- Left rail of a 3.5-inch drive tray; carries the front handle's hinge. 200,000 a year, indoors, UL 94 V-0.
- Axes from the hinge pin: x inboard, y back from the tray's front, z up from mid-height (mm).
- Pin: 2.5 diameter, y 6.4; handle's eyes oblong, 2.7 wide, 3.5 long (along y when shut); its inner pips 25.2 apart.
- Handle at 53°: two stop lips, beyond z ±10.3, 6.9 off the pin axis, 180 N each at 8.6 along.
- Spring round pin: 5.5 across, 5.4 high, z 6.8; leg pushes back at x 10.
- Drive: side at x 1.8, end at y 163.2; 6-32 flat-head screws, y 33.1 and 134.7, z 6.3.
- Bay groove from y 15: 23 high, wall at x −2.15.
- Cross member: face at x 1.6; M2 countersunk screws, y 11.2, z ±9; flanges, z ±9.1, slotted to x 18.4: back edge y 8.7; front edge only from x 15, sloping from y 4.75 to 5.26.
- Leaf spring: curls round an 18.4 × 1.3 bar, y 27, z −6.

The hard part is the handle's stop: 180 N on each of two small lands. I mould rail, hinge post and stop as one piece in PC-ABS V0, so no joint lies between them. The mould opens across the 3.2 mm thickness; windows, countersinks and leaf seat all lie along that pull, and core pins form the 2.6 mm pivot bore.

The post is 25 mm high, 0.1 mm clear of the handle at each end. Its two shoulders have lands cut at 53 degrees. About 9.5 mm² of each meets its lip, and the outer half carries: some 38 MPa. Haunches support the shoulders to their tips and run into a tenon, which fits the cross member's slots.

A seat 5.6 mm high takes the spring, whose leg bears on the tenon. Countersinks start 0.3 mm below the outer face. A second pair of drive holes and a rear leaf seat are spare.

The model, in CadQuery:

```python
"""Hinge rail."""

import cadquery as cq
from math import cos, radians, sin, tan

DRAFT, GAP = 1, 0.1
HOLE_PITCH = 101.6
RAIL_T, RAIL_END, RAIL_EDGE = 3.2, 165.7, 0.4
HINGE_RAIL_H = 22.5
RAIL_TOP = HINGE_RAIL_H / 2
HOLE_SETS, HOLE_Z, HOLE_D = (19.9, 33.1), 6.3, 3.9
SINK_D, SINK_LAND, SINK_ANGLE = 7, 0.3, 82
DRIVE_HOLES = [(y + step, HOLE_Z) for y in HOLE_SETS for step in (0, HOLE_PITCH)]
LIP_T, LIP_REACH, LIP_R = 1.7, 2.6, 0.5
SLOT_Y, SLOT_W, PINHOLE_Y, PINHOLE_D = 154.3, 1.7, 158.8, 1.2
SEAT_YS, SEAT_L, SEAT_H = (27, 137.3), 23.4, 7
BRIDGE_L, LEDGE_L, LEDGE_T = 12.6, 18, 0.9
ANCHOR_R, BRIDGE_FRONT = 0.65, -4.2  # the bar that the leaf hooks over, and room for its tail
HINGE_SEAT_Z, HINGE_SLOT_H, SLOT_END_W, SLOT_END_H, PINHOLE_Z = -6, 16, 2.2, 1.2, 4
END_NOTCH_L, END_NOTCH_H = 1.8, 5
PEEP_YS, PEEP_W, PEEP_H = (HOLE_SETS[0], 85, HOLE_SETS[1] + HOLE_PITCH), 1.4, 2.3
HEAD_H, HEAD_END, HEAD_RUNOUT = 25, 12, 14.3
LAND_END, LAND_RUNOUT, LAND_H = 22, 24, 0.3
KNUCKLE_FRONT, KNUCKLE_BACK, KNUCKLE_W, KNUCKLE_R = 2.8, 8.4, 5.6, 2.2
RIB_Y, RIB_T, RIB_OUT = 8.1, 0.9, 3.3
BOSS_D, BOSS_FRONT, BUTTON_D, BUTTON_FRONT = 4.6, 1.8, 3, 1.5
WINDOW_Y, WINDOW_ZS, WINDOW_W, WINDOW_H = 6, (-8.2, 0.7), 4, 4
NOTCH_Z, NOTCH_H, NOTCH_BACK = 6.8, 5.6, 8.6  # seat of the opening spring
PIVOT_Y = 6.4
BORE_D = 2.6
SWING, SHOULDER_ARM, SHOULDER_T, SHOULDER_FRONT, SHOULDER_EDGE = 53, 10, 3, 2.2, 0.4  # two shoulders stop the open lever
SHOULDER_R = 3  # the lips rock over this round onto the lands, and so take up the eyes' float
TENON_L, TENON_H, TENON_FRONT = 18, 20, 4.2  # passes the shoulders' load to the cross member
HAUNCH_H, HAUNCH_LAND = 1.9, 0.5  # carry the shoulders right out to their tips, and clear the opening spring's leg
WEDGE_L, WEDGE_TIP, WEDGE_SLOPE, RUNOUT = 3.5, 5.3, 0.15, 3  # the tenon's tapered end, and the haunches' run-out into it
SCREW_CLEAR, SCREW_SINK_D = 2.4, 4.2
SCREW_Y, HINGE_SCREW_Z = 11.2, 9
LEVER_R = 1
LEVER_H = 28
MID = LEVER_H / 2
STOP_ROOT = 11.4
EYE_D = 2.7
EYE_FLOAT = 0.8
PIN_D = 2.5
FLOAT = EYE_FLOAT + (EYE_D - PIN_D) / 2  # how far the open stop shifts the lever on the pin
LEAF_R = 14
LEAF_SLOPE = 38
LEAF_FLANK = 0.4
ANCHOR_AT = (LEAF_R - ANCHOR_R) * sin(radians(LEAF_SLOPE)) + LEAF_FLANK * cos(radians(LEAF_SLOPE))


def span(u0, u1, height, v=0, x=0):
    """A rectangle from u0 to u1, centred on v, in the YZ plane at x."""
    return cq.Workplane("YZ", origin=(x, 0, 0)).moveTo((u0 + u1) / 2, v).rect(u1 - u0, height)


def drafted(profile, amount, taper=DRAFT, both=False):
    """Extrude straight-sided YZ profiles along x with drafted sides and sharp corners."""
    body = None
    for wire in profile.vals():
        for reach in (amount, -amount) if both else (amount,):
            far = wire.offset2D(-abs(reach) * tan(radians(taper)), "intersection")[0]
            solid = cq.Solid.makeLoft([wire, far.moved(cq.Location((reach, 0, 0)))], True)
            body = body.union(solid) if body else cq.Workplane(obj=solid)
    return body


def rail_bar(out, outline, seat_z, screw_z):
    """The rail's bar, about its parting plane x = 0; out is the sign of the outer side."""
    top, bottom = RAIL_TOP, outline[0][1]
    bar = drafted(cq.Workplane("YZ").polyline(outline).close(), RAIL_T / 2, both=True)
    bar = bar.faces(">X" if out > 0 else "<X").edges().fillet(RAIL_EDGE)

    # lip behind the drive
    lip = span(RAIL_END - LIP_T, RAIL_END, top - bottom, (top + bottom) / 2)
    bar = bar.union(drafted(lip, -out * (RAIL_T / 2 + LIP_REACH)))
    root = cq.selectors.NearestToPointSelector((-out * RAIL_T / 2, RAIL_END - LIP_T, 0))
    bar = bar.edges(root).fillet(LIP_R)

    # seats: a pocket, whose floor is a bridge between two windows
    seats = (
        cq.Workplane("XY", origin=(0, 0, seat_z))
        .pushPoints([(0, y) for y in SEAT_YS])
        .box(RAIL_T, SEAT_L, SEAT_H)
    )
    bridges = (
        cq.Workplane("XY", origin=(0, 0, seat_z))
        .moveTo(-out * RAIL_T / 4, SEAT_YS[1])
        .rect(RAIL_T / 2, BRIDGE_L)
        .extrude(SEAT_H / 2, both=True)
        .moveTo(-out * LEDGE_T / 2, SEAT_YS[1])
        .rect(LEDGE_T, LEDGE_L)
        .extrude(SEAT_H / 2, both=True)
        .moveTo(-out * RAIL_T / 4, SEAT_YS[0] + (BRIDGE_L / 2 + BRIDGE_FRONT) / 2)
        .rect(RAIL_T / 2, BRIDGE_L / 2 - BRIDGE_FRONT)
        .extrude(SEAT_H / 2, both=True)
        # the leaf's anchor
        .moveTo(out * ANCHOR_R, SEAT_YS[0])
        .slot2D(2 * (ANCHOR_AT + ANCHOR_R), 2 * ANCHOR_R, 90)
        .extrude(SEAT_H / 2, both=True)
    )
    bar = bar.cut(seats).union(bridges)

    sink = cq.Workplane(cq.Plane((out * (RAIL_T / 2 - SINK_LAND), 0, 0), (0, 1, 0), (out, 0, 0)))
    drive_holes = [(y, out * z) for y, z in DRIVE_HOLES]
    screw_holes = [(SCREW_Y, -screw_z), (SCREW_Y, screw_z)]
    for points, hole_d, sink_d, angle in (
        (drive_holes, HOLE_D, SINK_D, SINK_ANGLE),
        (screw_holes, SCREW_CLEAR, SCREW_SINK_D, 90),
    ):
        bar = bar.copyWorkplane(sink).pushPoints(points).circle(sink_d / 2).cutBlind(RAIL_T)
        bar = bar.copyWorkplane(sink).pushPoints(points).cskHole(hole_d, sink_d, angle, depth=RAIL_T)
    return bar


def stop_block():
    """Inside the knuckle: a shoulder for each lip of the open, floated lever, and the tenon between them."""
    lip, overhang = STOP_ROOT + LEVER_R - PIVOT_Y + FLOAT, TENON_FRONT - SHOULDER_FRONT
    swept = (
        cq.Workplane("XY")
        .box(TENON_L, TENON_L, LEVER_H, centered=(False, False, True))
        .translate((SHOULDER_ARM - TENON_L, lip - TENON_L, 0))
        .rotate((0, 0, 0), (0, 0, 1), -SWING)
        .translate((0, PIVOT_Y, 0))
    )
    land = cq.selectors.ParallelDirSelector(cq.Vector(sin(radians(SWING)), cos(radians(SWING)), 0))
    shoulder = drafted(span(SHOULDER_FRONT, KNUCKLE_BACK, SHOULDER_T, (HEAD_H - SHOULDER_T) / 2), TENON_L)
    shoulder = shoulder.intersect(swept)
    shoulder = shoulder.faces(land).edges(">Y").fillet(SHOULDER_R)
    shoulder = shoulder.faces(land).edges(">Z").chamfer(SHOULDER_EDGE)

    tenon = drafted(span(TENON_FRONT, KNUCKLE_BACK, TENON_H), TENON_L)

    # haunches under the shoulders
    haunch = drafted(
        cq.Workplane("YZ", origin=(0, TENON_FRONT, TENON_H / 2))
        .polyline([(overhang, 0), (-overhang, 0), (-overhang, -HAUNCH_LAND), (0, -HAUNCH_H), (overhang, -HAUNCH_H)])
        .close(),
        TENON_L - WEDGE_L,
    )

    # wedge and run-out
    wedge = (
        cq.Workplane("XY", origin=(TENON_L - WEDGE_L, WEDGE_TIP - WEDGE_L * WEDGE_SLOPE, 0))
        .polyline([(WEDGE_L, WEDGE_L * WEDGE_SLOPE), (0, 0), (-RUNOUT, -RUNOUT), (WEDGE_L, -RUNOUT)])
        .close()
        .extrude(MID, both=True)
    )
    return (
        shoulder.mirror("XY", union=True)
        .union(tenon)
        .union(haunch)
        .union(haunch.mirror("XY"))
        .cut(wedge)
    )


def spring_seat():
    """The room for the opening spring's coil, across the knuckle."""
    return drafted(
        span(0, NOTCH_BACK, NOTCH_H, NOTCH_Z, x=KNUCKLE_W / 2),
        -KNUCKLE_W / 2 - RIB_OUT,
        taper=-DRAFT / 2,
    )


outline = [(RAIL_END, -RAIL_TOP), (RAIL_END, RAIL_TOP), (LAND_RUNOUT, RAIL_TOP), (LAND_END, RAIL_TOP + LAND_H),
           (HEAD_RUNOUT, RAIL_TOP + LAND_H), (HEAD_END, HEAD_H / 2), (PIVOT_Y, HEAD_H / 2),
           (PIVOT_Y, -HEAD_H / 2), (HEAD_END, -HEAD_H / 2), (HEAD_RUNOUT, -RAIL_TOP)]  # the bar runs on into the knuckle

# knuckle
rail = drafted(span(KNUCKLE_FRONT, KNUCKLE_BACK, HEAD_H), KNUCKLE_W / 2, both=True)
rail = rail.faces("<X or >X").edges("<Y").fillet(KNUCKLE_R)
rail = rail.union(rail_bar(-1, outline, HINGE_SEAT_Z, HINGE_SCREW_Z))

# rib behind the knuckle
for z0, z1 in (
    (-HEAD_H / 2, NOTCH_Z - NOTCH_H / 2 - 2 * GAP),
    (NOTCH_Z + NOTCH_H / 2 + 2 * GAP, HEAD_H / 2),
):
    rail = rail.union(drafted(span(RIB_Y, RIB_Y + RIB_T, z1 - z0, (z0 + z1) / 2), -RIB_OUT))

for d, front in ((BOSS_D, BOSS_FRONT), (BUTTON_D, BUTTON_FRONT)):
    rail = rail.union(
        cq.Workplane("XZ", origin=(0, front, 0)).circle(d / 2).extrude(front - KNUCKLE_FRONT - KNUCKLE_R)
    )

# windows that core the knuckle
windows = cq.Workplane("YZ").pushPoints([(WINDOW_Y, z) for z in WINDOW_ZS]).rect(WINDOW_W, WINDOW_H)
rail = rail.cut(drafted(windows, -RIB_OUT, taper=-DRAFT))

rail = rail.union(stop_block()).cut(spring_seat())

# slots and small windows
slot_end_z = (HINGE_SLOT_H - SLOT_END_H) / 2
cut_reach = RAIL_T + LIP_REACH
for profile in (
    span(RAIL_END - END_NOTCH_L, RAIL_END + 1, END_NOTCH_H),
    cq.Workplane("YZ").moveTo(SLOT_Y, 0).rect(SLOT_W, 2 * slot_end_z),
    cq.Workplane("YZ").pushPoints([(SLOT_Y, -slot_end_z), (SLOT_Y, slot_end_z)]).rect(SLOT_END_W, SLOT_END_H),
    cq.Workplane("YZ").pushPoints([(y, 0) for y in PEEP_YS]).rect(PEEP_W, PEEP_H),
):
    rail = rail.cut(drafted(profile, cut_reach, taper=-DRAFT, both=True))

pinhole_end_r = PINHOLE_D / 2 + cut_reach * tan(radians(DRAFT))
for z in (-PINHOLE_Z, PINHOLE_Z):
    for way in (-1, 1):
        rail = rail.cut(
            cq.Workplane(
                obj=cq.Solid.makeCone(
                    PINHOLE_D / 2, pinhole_end_r, cut_reach, cq.Vector(0, PINHOLE_Y, z), cq.Vector(way, 0, 0)
                )
            )
        )

bore = cq.Workplane("XY", origin=(0, PIVOT_Y, 0)).circle(BORE_D / 2).extrude(HEAD_H, both=True)
result = rail.cut(bore)
```
